- Joins a cornet valve's piston to its finger stem, and houses the return spring; 1,500 a year.
- Datum: the piston's top face. A spigot 11.45 mm in diameter rises 5 mm from it, for soft solder.
- The stem screws in at the top with a 12 x 0.5 mm thread, 3.5 mm long. Its flange, 14 mm in diameter, seats 44.5 mm above the datum.
- A guide plate 1 mm thick stays still while this piece moves down 15 mm. Its disc is 11.3 mm wide. Two opposite lugs, 3.4 and 5.4 mm wide, reach out through the piece's wall. The plate's underside is 12 mm above the datum at rest and 27 mm when pressed.
- The lugs also keep the piston from turning.
- Outside, the guide's bent key hangs 8.35 mm from the axis.
- The spring is 10.2 mm outside and pushes the stem up with at most 3.8 N.
- Oily and damp.

Spring and guide disc go inside, so the bore is 11.5 mm, which also fits the spigot with 0.05 mm for solder. The outside is 14 mm, flush with the stem's flange and 1.35 mm clear of the key. That leaves a 1.25 mm wall, and 1 mm round the thread, ample for 3.8 N. It is turned in C260 brass and left bare, since it is hidden and oiled.

Two opposite slots, 3.5 and 5.5 mm wide, give each lug 0.1 mm of play. They run from 6 to 32 mm above the datum. The ends are round, as the cutter leaves them, so the wide slot is straight only from 8.75 to 29.25 mm. The lugs travel between 12 and 28 mm and never touch the ends. Below the slots, 6 mm of whole tube holds the spigot. The thread is tapped 5.5 mm deep for the 3.5 mm plug.

The guide goes in on edge through the narrow slot and is then turned flat. With sharp edges its narrow lug would bind in that turn: corner to corner it would measure √(3.4² + 1²) = 3.54 mm, 0.04 mm more than the slot. A wider slot would give the piston more play to turn in, so the guide's designer is asked to break the long edges of both lugs by 0.2 mm. That brings the narrow one to √(3.4² + 0.6²) = 3.45 mm, 0.05 mm less than the slot.

The model, in FreeCAD:

```python
"""Barrel. The datum, the piston's top face, lies at z = 83."""

import FreeCAD as App
import Part
from FreeCAD import Vector

PISTON_TOP = 83
BARREL_D, BARREL_BORE, BARREL_TOP, BARREL_THREAD, BARREL_TAP = 14, 11.5, 127.5, 12, 5.5
KEY_W = 3.4
WIDE_LUG = 5.4
LUG_PLAY = 0.1
LUGS = {0: KEY_W, 180: WIDE_LUG}
SLOT_Z, SLOT_TOP = 89, 115

height = BARREL_TOP - PISTON_TOP
barrel = Part.makeCylinder(BARREL_D / 2, height, Vector(0, 0, PISTON_TOP))
bore = Part.makeCylinder(BARREL_BORE / 2, height, Vector(0, 0, PISTON_TOP))
thread = Part.makeCylinder(BARREL_THREAD / 2, BARREL_TAP, Vector(0, 0, BARREL_TOP - BARREL_TAP))
barrel = barrel.cut(bore).cut(thread)

for bearing, width in LUGS.items():
    r = (width + LUG_PLAY) / 2
    low, high = SLOT_Z + r, SLOT_TOP - r
    outline = Part.Wire([
        Part.Arc(Vector(0, r, high), Vector(0, 0, SLOT_TOP), Vector(0, -r, high)).toShape(),
        Part.LineSegment(Vector(0, -r, high), Vector(0, -r, low)).toShape(),
        Part.Arc(Vector(0, -r, low), Vector(0, 0, SLOT_Z), Vector(0, r, low)).toShape(),
        Part.LineSegment(Vector(0, r, low), Vector(0, r, high)).toShape(),
    ])
    slot = Part.Face(outline).extrude(Vector(BARREL_D, 0, 0))
    slot.rotate(Vector(0, 0, 0), Vector(0, 0, 1), bearing)
    barrel = barrel.cut(slot)

result = barrel
Part.show(result)
```
